The cameras of an inspection robot sit in round aluminium pods, 94 mm in diameter, on both sides of a turning head. When the head swings past a post or a cabinet, the pod's outer side touches first. A small replaceable guard shall take the scrapes there.

- Seat: a flat milled into the pod, 58 mm long and 22 mm wide, 45.7 mm from the pod's axis. It has a step at each end.
- Two M3 threads in the flat, 17 mm to each side of its middle, along the pod. They go through the wall into the sealed pod.
- The guard must stand at least 3 mm proud of the pod's round surface, and no screw may stand out from it.
- Outdoors, in rain and sun; people handle the pods.
- 120 a year.

The flat lies 1.3 mm below the pod's round surface, so a 5 mm plate stands 3.7 mm proud. That thickness also buries the heads of two countersunk M3 screws, which need 1.9 mm.

It is laser-cut from aluminium 5052, which stands the weather beside an aluminium pod without a couple between unlike metals. Countersinking is the only machining. Tumbling then breaks the edges for the hands that hold the pod.

The plate is 57.4 x 22 mm with 3 mm corners. That leaves 0.3 mm to the step at each end, so it drops in without fitting. The countersunk heads hold it in the middle of that gap, so the screws take the push when something scrapes along the pod: with 5 mm² each, the two bear 2 kN at a shear stress of 200 N/mm². The steps only catch the guard if the screws give. A worn guard comes off with two screws. Their threads open into the pod, so they go back in with sealant.

The model, in OpenSCAD:

```openscad
// Pod pad.

$fn = 96;

eps = 0.01;

SEAM = 0.3;
// width, length, thickness
width = 22;
length = 58;
thickness = 5;
corner = 3;

screw = 3;
CLEAR = 3.4;
SUNK_HEAD = 2.24;  // ISO 10642, in diameters

pad_screws = [for (way = [-1, 1]) [way * (length / 2 - 12), 0]];


// A countersunk hole, down from z = 0
module sunk_hole(size, clear, depth) {
    head = SUNK_HEAD * size / 2;
    d = clear / 2;
    rotate_extrude()
        polygon([
            [0, eps],
            [head + eps, eps],
            [d, d - head],
            [d, -depth - eps],
            [0, -depth - eps]
        ]);
}

module casing(x, y, z, corner = 3) {
    linear_extrude(z)
        offset(r = corner)
            offset(delta = -corner)
                square([x, y], center = true);
}

module pod_pad() {
    difference() {
        casing(length - 2 * SEAM, width, thickness, corner);
        for (p = pad_screws)
            translate([p[0], p[1], thickness])
                sunk_hole(screw, CLEAR, thickness);
    }
}

pod_pad();
```
